The turret is the turning base of a floor-standing paint robot. Datum: the top face of the slewing ring, on its upright axis, x forward.

- Inner ring: bore 210 mm, M12 threads on 240 mm. The fixed outer ring is level with it, from 297 to 380 mm across. It carries a V-ring seal, whose 400 mm lip runs on the turret's underside 5 mm up.
- Reducer output: 27 mm below datum, six M12 threads on 134 mm, with a 3 mm shim on it. A 90 mm gear hub passes through the middle.
- Gears in grease: 220 mm across on the axis, 40 to 58 mm up; 52 mm across at x = 132, 31 to 60 mm up with its screw. A lid closes them at 70 mm.
- Two shoulder housings stand from 26 mm up, inner faces 264 mm apart, 532 mm long.
- A spring foot at (−222, 37.5), 70 mm up, pushes with 3.4 kN.
- A fixed 40 mm tyre at x = −222, from 16 mm below to 2 mm above, must stop the swing just past ±150°.
- An 8 mm hole in the fixed foot at (−215, −70) takes a pin through the turret, which sets the swing to zero.

Peak torque is 1,640 N m about the axis and from one housing. 300 a year.

Grey iron, sand-cast: the gear chamber and corner pockets all open upward with draft, so the mould needs no core. It is then milled from both sides.

Underneath, a 209.86 mm spigot, 8 mm deep, enters the slewing ring with 0.14 mm of play. A 170 mm boss goes on down to the shim. Outside the 284 mm seat the underside stands 5 mm up, clear of the fixed outer ring, and the seal's lip runs on it.

The chamber's floor lies 14 mm under the large gear, so the 12 mm heads of the reducer's M12 screws pass with 2 mm to spare. Beside the chamber the flank is only about 9 mm thick. The five M12 threads a side therefore stand beyond its ends, where they get 24 mm of depth, with two dowels 420 mm apart. The lid's outer two M8 threads at x = −149 stand at y = ±98, which leaves 6 mm of iron to the ends of the M12 threads at x = −148; at ±112 they would break 2 mm into them. The lid's designer is asked to put its two 9 mm holes at ±98 as well.

A lug between radii of 208 and 238 mm spans 22° either side of the front. With the tyre's own 5° it stops the swing at about ±153°.

The part in build123d (millimetres):

```python
"""Turret. The shoulder housings are bolted on, not cast on. z = 0 is the floor; the slewing ring's top face, the datum, lies at z = 192."""

import math
from functools import cache
from build123d import *

DRAFT = 1
PRESS = 0.02
PLUG, ZERO_PIN = 14, 8  # grease plugs, and holes for the pin that sets an axis to its zero
UP = Rot(0, 0, 0)
RIGHT = Rot(90, 0, 0)
LEFT = Rot(-90, 0, 180)
FRONT = Rot(90, 90, 0)
SIDES = ((-1, RIGHT), (1, LEFT))
BELOW = (Align.CENTER, Align.CENTER, Align.MAX)


def polar(pcd, count, start=0):
    return [(pcd / 2 * math.cos(math.radians(start + 360 * k / count)), pcd / 2 * math.sin(math.radians(start + 360 * k / count))) for k in range(count)]


def grid(us, vs):
    return [(u, v) for u in us for v in vs]


def both(v):
    return (-v, v)


def spots(frame, points, z=0):
    """Places on a face; z points out of it, as a screw's head does."""
    return [frame * Pos(u, v, z) for u, v in points]


DRUM_TOP = 176
SWING_ZERO = (-215, -70)
SLEW_D, SLEW_BORE, SLEW_H, SLEW_Z = 380, 210, 40, 152  # crossed roller ring RU297
SLEW_TAPPED = polar(240, 16, 22.5)
SLEW_INNER = SLEW_TAPPED[::2]
SWING_OUT = 165
SWING_CARRIER = polar(134, 6)
SHIM, SHIM_D, TURRET_BORE = 3, 170, 94
STOP_LUG = (208, 238)
STOP_ANGLE = 22
TURRET_X, TURRET_Y, TURRET_Z, LEDGE_Z, TURRET_TOP = 262, 132, 197, 218, 262
CHAMBER = (-135, 166, 122)  # gear chamber: from, to, half width
LID_HOLES, LID_DOWELS = grid((-149,), (-98, -20, 98)) + grid((175,), both(75)), [(-149, -70), (215, 0)]  # the pair at y = -98 and 98 clears the ends of the housings' threads
DRAIN = Pos(TURRET_X, 0, LEDGE_Z + 8) * FRONT
BRIDGE_TOP = 495
TURRET_BOLTS, HOUSING_DOWELS = grid((-235, -185, -148, 185, 235), (240,)), grid(both(210), (240,))
CHEEK_Y = 150
DECK_PAD = BRIDGE_TOP + 3
FORK_HOLES = grid(both(30), (0,))
STRUT_FEET = [Pos(8, -56, DECK_PAD), Pos(-222, 37.5, TURRET_TOP)]  # feet of two balancing springs: the first stands on another part, the second on the turret


def drill(places, d, depth):
    with Locations(*places):
        Cylinder(d / 2, depth, align=BELOW, mode=Mode.SUBTRACT)


def block(xs, ys, zs, mode=Mode.ADD):
    with Locations((sum(xs) / 2, sum(ys) / 2, sum(zs) / 2)):
        Box(abs(xs[1] - xs[0]), abs(ys[1] - ys[0]), abs(zs[1] - zs[0]), mode=mode)


def outline(corners, at=UP):
    """A sketch through corners (u, v) or (u, v, radius)."""
    with BuildSketch() as sketch:
        points = [c[:2] for c in corners]
        turning = sum(a[0] * b[1] - b[0] * a[1] for a, b in zip(points, points[1:] + points[:1]))
        Polygon(*(points if turning > 0 else points[::-1]), align=None)
        for u, v, radius in (c for c in corners if len(c) == 3):
            fillet(sketch.vertices().sort_by_distance((u, v, 0))[0], radius)
    return at * sketch.sketch


def oblong(us, vs, radius, at=UP):
    with BuildSketch() as sketch:
        with Locations((sum(us) / 2, sum(vs) / 2)):
            RectangleRounded(abs(us[1] - us[0]), abs(vs[1] - vs[0]), radius)
    return at * sketch.sketch


def turned(profile, at=UP, mode=Mode.ADD):
    """Revolves corners (diameter, z) or (diameter, z, radius) about the z axis of a place."""
    revolve(outline([(c[0] / 2, *c[1:]) for c in profile], at * RIGHT), Axis(at), mode=mode)


def stop_lug():
    """Its two ends meet the stop pin's tyre 3 degrees past the range of axis 1."""
    far = 2 * STOP_LUG[1]
    with BuildSketch(Plane.XY.offset(TURRET_Z)) as sketch:
        Circle(STOP_LUG[1])
        Circle(STOP_LUG[0], mode=Mode.SUBTRACT)
        Polygon((0, 0), *[polar(2 * far, 1, a)[0] for a in both(STOP_ANGLE)], align=None, mode=Mode.INTERSECT)
        fillet(sketch.vertices(), 3)
    return sketch.sketch


@cache
def turret_outside(stock=0):
    """With stock on its top, its ledges and the floor of its gear chamber."""
    top = Pos(0, 0, TURRET_TOP + 3)
    with BuildPart() as turret:
        with BuildSketch(Plane.XY.offset(TURRET_Z)):
            RectangleRounded(2 * TURRET_X + 4, 2 * CHEEK_Y, 8)
            Circle(SLEW_D / 2 + 16)
        extrude(amount=LEDGE_Z - TURRET_Z, taper=2)
        extrude(stop_lug(), DRUM_TOP + 3 - TURRET_Z, taper=2)
        extrude(oblong(both(TURRET_X), both(TURRET_Y + 5), 4, Pos(0, 0, LEDGE_Z)), TURRET_TOP + stock - LEDGE_Z, taper=DRAFT)
        if stock:
            extrude(oblong(both(TURRET_X - 4), both(CHEEK_Y - 1), 4, Pos(0, 0, LEDGE_Z)), stock, taper=2)
        extrude(oblong(CHAMBER[:2], both(CHAMBER[2] + 1.5), 50, top), LEDGE_Z + stock - top.position.Z, taper=1.5, mode=Mode.SUBTRACT)
        for xs, ys in (*grid([(-240, -165)], ((-100, 14), (61, 100))), *grid([(184, 244)], ((-96, -19), (19, 96)))):
            extrude(oblong(xs, ys, 14, top), LEDGE_Z - top.position.Z, taper=2, mode=Mode.SUBTRACT)
    return turret.part


def fork_seat(at):
    drill(spots(at, FORK_HOLES), 8, 15)
    drill([at], 10 - PRESS, 12)


with BuildPart() as turret:
    add(turret_outside())
    seat = SLEW_Z + SLEW_H
    turned([(0, TURRET_Z), (284, TURRET_Z), (284, seat), (SLEW_BORE - 0.14, seat), (SLEW_BORE - 0.14, seat - 8), (SHIM_D, seat - 8), (SHIM_D, SWING_OUT + SHIM), (0, SWING_OUT + SHIM)])
    drill([Pos(0, 0, LEDGE_Z)], TURRET_BORE, 60)
    drill(spots(UP, SLEW_INNER, LEDGE_Z), 13.5, 30)
    drill(spots(UP, SWING_CARRIER, LEDGE_Z), 13.5, 60)
    drill(spots(UP, LID_HOLES, TURRET_TOP), 8, 18)
    drill(spots(UP, LID_DOWELS, TURRET_TOP), 10 - PRESS, 16)
    fork_seat(STRUT_FEET[1])
    drill(spots(UP, [SWING_ZERO], LEDGE_Z), ZERO_PIN, LEDGE_Z - TURRET_Z)
    drill([DRAIN], PLUG - 1.5, TURRET_X - CHAMBER[1] + 2)
    drill([DRAIN], PLUG, 14)
    drill([Pos(x, s * TURRET_Y, z) * way for s, way in SIDES for x, z in HOUSING_DOWELS], 10 - PRESS, 16)
    drill([Pos(x, s * TURRET_Y, z) * way for s, way in SIDES for x, z in TURRET_BOLTS], 12, 24)
    for s in both(1):
        block(both(TURRET_X + 1), (s * TURRET_Y, s * CHEEK_Y), (LEDGE_Z, TURRET_TOP), Mode.SUBTRACT)

result = turret.part
```
